Readers in the aisle should see that a library robot is switched on. An LED strip runs round the front and both ends of its base, and this cover closes it in and spreads the light.

Datum: the middle of the base skirt's flat top, x rearward, y along the travel.

- Skirt outline: flat at x = ±224 mm; the ends at y = ±337 mm are bowed to 800 mm radius; corners 55 mm.
- The strip is 12 mm high and stands 9 mm inside that outline.
- Six spacers with M4 threads, 20 mm high, stand at (±100, ±303) and (-197, ±235).
- The body covers start 23 mm above the skirt.
- The piece is lowered over the finished frame. It must pass x = -205 to 215 for y within ±190, x = -120 to 215 for y within ±205, and x = ±90 for y within ±288.
- Room temperature may vary by 30 degrees.
- Quantity: 60 a year.

The cover has to pass light, follow a bowed outline and come in one piece with no joint to show. Smoked acrylic, vacuum formed and then opened on a router, does this with one simple mould. The tint hides the strip when it is off.

The wall is 2 mm. The top is 22 mm above the skirt, so it rests on the 20 mm spacers and stays 1 mm under the covers. The side stands 5 mm outside the skirt. That leaves 12 mm between strip and wall. Clear smoked sheet would still show the separate lights, so the inside of the wall must be rubbed matt after forming. Over 12 mm they then blend only if they sit closer together than that, so the strip must have 120 lights to the metre, 8.3 mm apart; with 60, at 16.7 mm, spots would show. The wall leans 3 degrees to leave the mould, and its upper edge is rounded to 7 mm.

The opening follows the frame in steps: x = -207 to 216.5 in the middle, and 370 x 580 mm for the equipment.

Acrylic grows about 0.07 mm per metre and degree. At 303 mm from the middle that is 0.6 mm for 30 degrees, so the M4 screws get 5.5 mm holes.

The model, in build123d:

```python
"""Light ring. z counts from the floor: the skirt's top, the datum, lies at z = 193."""

import math
from build123d import *

UP = (0, 0, 1)
REAR = (1, 0, 0)
TRAIL = (0, 1, 0)
SIDES = (1, -1)
CLEAR = {3: 3.4, 4: 4.5, 5: 5.5, 6: 6.6, 8: 9}


def corners(dx, dy, x=0, y=0):
    return [(x + i * dx, y + k * dy) for k in SIDES for i in SIDES]


SIDE_R = 800
BASE_X, BASE_Y, BASE_R, BASE_EDGE, DRAFT = 224, 337, 55, 7, 3
SKIRT_Z1 = 193
RING_Z1 = 215
RING_PROUD = 5
RING_WALL = 2
RING_POSTS = corners(100, 303) + [(-197, 235), (-197, -235)]
BATTERY = (80, 320, 350)
BATTERY_X = -160
POST, POST_X, POST_Y = 30, (-100, 200), 190
OUTER_Y = POST_Y + POST / 2


def slope(degrees):
    return math.tan(math.radians(degrees))


def at(x, y, z, out=UP):
    """A place whose z points along out, and whose x lies as nearly rearward as it can."""
    out = Vector(out).normalized()
    along = Vector(TRAIL) if abs(out.X) > 0.95 else Vector(REAR)
    return Plane((x, y, z), x_dir=along - out * along.dot(out), z_dir=out).location


def level(points, z, out=UP):
    return [at(x, y, z, out) for x, y in points]


def each(places, inner):
    return [p * q for p in places for q in inner]


def field(x0, x1, y0, y1, mode=Mode.ADD):
    with Locations(((x0 + x1) / 2, (y0 + y1) / 2)):
        Rectangle(abs(x1 - x0), abs(y1 - y0), mode=mode)


def rod(d, z0, z1, places=(Location(),), mode=Mode.ADD):
    with Locations(*each(places, [Pos(0, 0, (z0 + z1) / 2)])):
        Cylinder(d / 2, abs(z1 - z0), mode=mode)


def bore(places, d, depth, above=0):
    rod(d, -depth, above, places, Mode.SUBTRACT)


def plan(z, front, rear, half, widest, front_r, rear_r, inset):
    """A level section: flat front and back, bowed sides, round corners."""
    with BuildSketch(Plane.XY.offset(z)) as s:
        field(front + inset, rear - inset, -half - 50, half + 50)
        for side in SIDES:
            with Locations((widest, side * (half - SIDE_R))):
                Circle(SIDE_R - inset, mode=Mode.INTERSECT)
        fillet(s.vertices().group_by(Axis.X)[0], front_r - inset)
        fillet(s.vertices().group_by(Axis.X)[-1], rear_r - inset)
    return s.sketch.face()


def base_plan(inset, z=0):
    return plan(z, -BASE_X, BASE_X, BASE_Y, 0, BASE_R, BASE_R, inset)


def flare(z):
    return (SKIRT_Z1 - z) * slope(DRAFT)


def tub(z0, z1, inset, edge):
    """A drafted block on the plan of the base, inset at the top of the skirt."""
    with BuildPart() as p:
        extrude(base_plan(inset - flare(z0), z0), z1 - z0, dir=UP)
        draft(p.faces().filter_by(Plane.XY, reverse=True), Plane.XY.offset(z0), DRAFT)
        fillet(p.edges().group_by(Axis.Z)[-1], edge)
    return p.part


def tower_opening():
    with BuildSketch() as s:
        Rectangle(370, 580)
        field(0, POST_X[1] + POST / 2 + 1.5, -OUTER_Y - 10, OUTER_Y + 10)
        field(BATTERY_X - BATTERY[0] / 2 - 7, 0, -OUTER_Y, OUTER_Y)
        fillet(s.vertices(), 10)
    return s.sketch


with BuildPart() as p:
    add(tub(SKIRT_Z1, RING_Z1, -RING_PROUD, BASE_EDGE))
    add(tub(SKIRT_Z1 - 5, RING_Z1 - RING_WALL, RING_WALL - RING_PROUD, BASE_EDGE - RING_WALL), mode=Mode.SUBTRACT)
    extrude(Pos(0, 0, RING_Z1) * tower_opening(), 5, both=True, mode=Mode.SUBTRACT)
    bore(level(RING_POSTS, RING_Z1), CLEAR[5], RING_WALL)

result = p.part
```
